The main spring of a snap-action switch pushes with about 2,930 N on a pair of lever arms, and this cross piece passes the force to them while it swivels, as the lever swings through 56°. The arms are 8 mm thick with 16 mm holes, and their inner faces are 92 mm apart; the spring's 15.9 mm guide rod crosses the swivel axis at right angles, 55 mm from the rear arm and 37 mm from the front one, and slides 24 mm through the part. A spring cup 50 mm across, with a 16 mm bore, bears on it 10 mm from the swivel axis. One is needed for each switch, 1,000 a year, for 10,000 operations in dry gas.

A spring that goes over centre needs a seat that turns with it. This one is a round bar with a journal at each end, turned from C45 and blackened.

The journals are 15.96 mm across and 8 mm long. The spring sits nearer the front arm, which takes 59% of the load: 1,730 / (16 × 8) = 13.5 MPa. The body between them is 91.6 mm long, which leaves 0.2 mm of play at each arm.

The body is 28 mm across because a 16 mm hole for the guide rod goes through it where it bends most. With the whole force taken at that point, the moment is 2,930 × 59 × 41 / 100 = 71 N·m. About 450 mm³ of section modulus remains beside the hole, so the stress is about 160 MPa, well below this steel's yield.

A milled flat, 10 mm from the axis and 51 mm long, seats the 50 mm cup squarely.

The model, in build123d:

```python
"""Trunnion."""

from build123d import *

CUT = Mode.SUBTRACT
RUN = 0.04  # what a journal is under its hole
END_PLAY = 0.2
TANK_D = 465
FRONT_Y = -TANK_D / 2
BOSS_L = 22
PLATE_T = 8
ARM_T = 8
BACK_PLATE_Y = FRONT_Y - BOSS_L
DECK_Y = BACK_PLATE_Y - PLATE_T
BIG_BUSH = (20, 23, 11.5, 30)
BIG_LIP = (BIG_BUSH[1] - BIG_BUSH[0]) / 2
REAR_ARM_Y = DECK_Y - BIG_LIP
STRUT_Y = -327
FRONT_ARM_Y = -364
GUIDE_D = 16
TRUNNION_D = 28
TRUNNION_FLAT = 10
MAIN_SPRING_D = 50


def turned(*profile):
    """A round piece from its (radius, z) outline."""
    with BuildPart() as piece:
        with BuildSketch(Plane.XZ):
            Polygon(*profile, align=None)
        revolve(axis=Axis.Z)
    return piece.part


back, ahead, r = STRUT_Y - REAR_ARM_Y + ARM_T + END_PLAY, STRUT_Y - FRONT_ARM_Y - END_PLAY, (GUIDE_D - RUN) / 2
with BuildPart() as trunnion:
    add(turned((0, back - ARM_T), (r, back - ARM_T), (r, back), (TRUNNION_D / 2, back), (TRUNNION_D / 2, ahead), (r, ahead), (r, ahead + ARM_T), (0, ahead + ARM_T)))
    with Locations((-TRUNNION_FLAT, 0, 0)):
        Box(10, 30, MAIN_SPRING_D + 1, align=(Align.MAX, Align.CENTER, Align.CENTER), mode=CUT)
    with Locations(Rot(0, 90, 0)):
        Hole(GUIDE_D / 2)

result = trunnion.part
```
